Two half rings close from the sides around a drill chuck's 17 mm neck to form the nut that drives three jaws; this is the half over one jaw, 200,000 a year. From the nut's rear face, which rests on a 34 mm bearing race with a 28 mm hole, the jaws' axes slant 15 degrees and meet 37 mm ahead, with teeth for a right-hand thread of 1.25 mm axial pitch, flanks of 3 and 45 degrees and crests 1.75 mm outward from each axis; a 23.88 mm barrel begins at 7.2 mm, a band with a 31.85 mm bore clamps the first 6 mm, and twelve drive ribs, 2 mm wide and evenly spaced, reach in to a radius of 14.2 mm from 6.5 mm forward. The whole nut takes 8 N m and pushes each jaw with 1,800 N, inside a sleeve bore of about 34.3 mm.

Slots, joint and outline all lie along one pressing direction, so the half is pressed and sintered in steel. Only the bores, the shoulder between them and the thread are cut afterwards, with both halves together.

- The outside is 32 mm, for 0.15 mm of squeeze from the band. Flats bring it to 31.6 mm across the joint, whose corners would otherwise shave the band.
- Thread crests lie 1.25 mm and roots 2 mm outward from the jaw's axis. That overlaps the jaw's teeth by 0.5 mm.
- The threaded part is 7 mm long, leaving 0.2 mm of end play before the barrel.
- A rim continues to 10 mm with a 24 mm bore. It runs on the barrel with 0.12 mm clearance and keeps the nut central.
- Drive slots are 2.2 mm wide and start at 6 mm, so the band has an unbroken surface. They sit 15 degrees off the joint.

The part in build123d (millimetres):

```python
"""Nut half A. Side 0 lies on jaw A, side 180 on the other two.

Drawn about the chuck's axis, z, which runs forward; the nut's rear face is at z = 26, not at the origin.
"""

from math import cos, radians, tan
from build123d import *

LENGTH = 57.3
SLANT = 15
APEX_Z = 63  # where the axes of the jaw bores meet
TAPER = tan(radians(SLANT))
PITCH, LOAD_FLANK, BACK_FLANK, TOOTH_H = 1.25, 3, 45, 0.75
NUT_ROOT = 2
NUT_TURNS = 7
ROOT_R = 0.1  # the cutters leave the roots round; they are drawn sharp
NUT_CREST = NUT_ROOT - TOOTH_H
FEED = PITCH / cos(radians(SLANT)) / 360  # of a jaw, for a degree of the sleeve
NUT_D, NUT_Z, NUT_FRONT, NUT_RIM, NUT_CHAMFER = 32, 26, 33, 36, 1
NUT_FLATS = 31.6  # across the joint, whose corners would shave the band
PILOT_D = 24
SLOTS, SLOT_W, SLOT_Z, SLOT_R = 12, 2.2, 32, 14
SLOT_START = 180 / SLOTS  # keeps the slots off the split, and the drive ribs off the sleeve's weld line


def jaw_r(z):
    """How far a jaw's axis lies from the chuck's."""
    return (APEX_Z - z) * TAPER


def section(*corners):
    """A half section from its corners: (r, z), or (r, z, blend radius)."""
    with BuildSketch(Plane.XZ) as sketch:
        with BuildLine():
            Polyline([corner[:2] for corner in corners], close=True)
        make_face()
        for r, z, blend in (corner for corner in corners if len(corner) == 3):
            fillet(sketch.vertices().sort_by_distance((r, z, 0))[0], blend)
    return sketch.sketch


def buttress(r, z, depth):
    """The groove of the thread, from its root: a jaw's opens outward, and the nut's, of negative depth, inward."""
    return section((r, z), (r + depth, z + depth * tan(radians(LOAD_FLANK))), (r + depth, z - depth * tan(radians(BACK_FLANK))))


NUT_CONE = [(jaw_r(NUT_Z) + NUT_ROOT + ROOT_R, NUT_Z), (jaw_r(NUT_Z + NUT_CHAMFER) + NUT_CREST, NUT_Z + NUT_CHAMFER)]


def half_ring(*corners):
    with BuildPart() as half:
        revolve(section(*corners).rotate(Axis.Z, -90), Axis.Z, 180)
        Box(2 * NUT_D, NUT_FLATS, 2 * LENGTH, mode=Mode.INTERSECT)
    return half.part


def nut_blank(stock):
    """Half of the nut with its drive slots, before it is threaded."""
    floor, pilot = NUT_FRONT + stock, PILOT_D / 2 - stock
    with BuildPart() as blank:
        add(half_ring(*NUT_CONE, (jaw_r(floor) + NUT_CREST, floor), (pilot, floor), (pilot, NUT_RIM), (NUT_D / 2, NUT_RIM), (NUT_D / 2, NUT_Z)))
        with BuildSketch(Plane.XY.offset(SLOT_Z)):
            with PolarLocations(SLOT_R, SLOTS, SLOT_START):
                Rectangle(NUT_D / 2, SLOT_W, align=(Align.MIN, Align.CENTER))
        extrude(amount=NUT_RIM - SLOT_Z, mode=Mode.SUBTRACT)
    return blank.part


side = 0

with BuildPart() as nut:
    add(nut_blank(0), rotation=(0, 0, side))
    for turn in range(NUT_TURNS):
        z = NUT_FRONT - turn * PITCH
        r = jaw_r(z) + NUT_ROOT
        with BuildLine() as path:
            Helix(360 * FEED, PITCH, r, center=(0, 0, z), cone_angle=-SLANT)
        sweep(buttress(r, z, -1.5 * TOOTH_H), path.line, is_frenet=True, mode=Mode.SUBTRACT)

result = nut.part
```
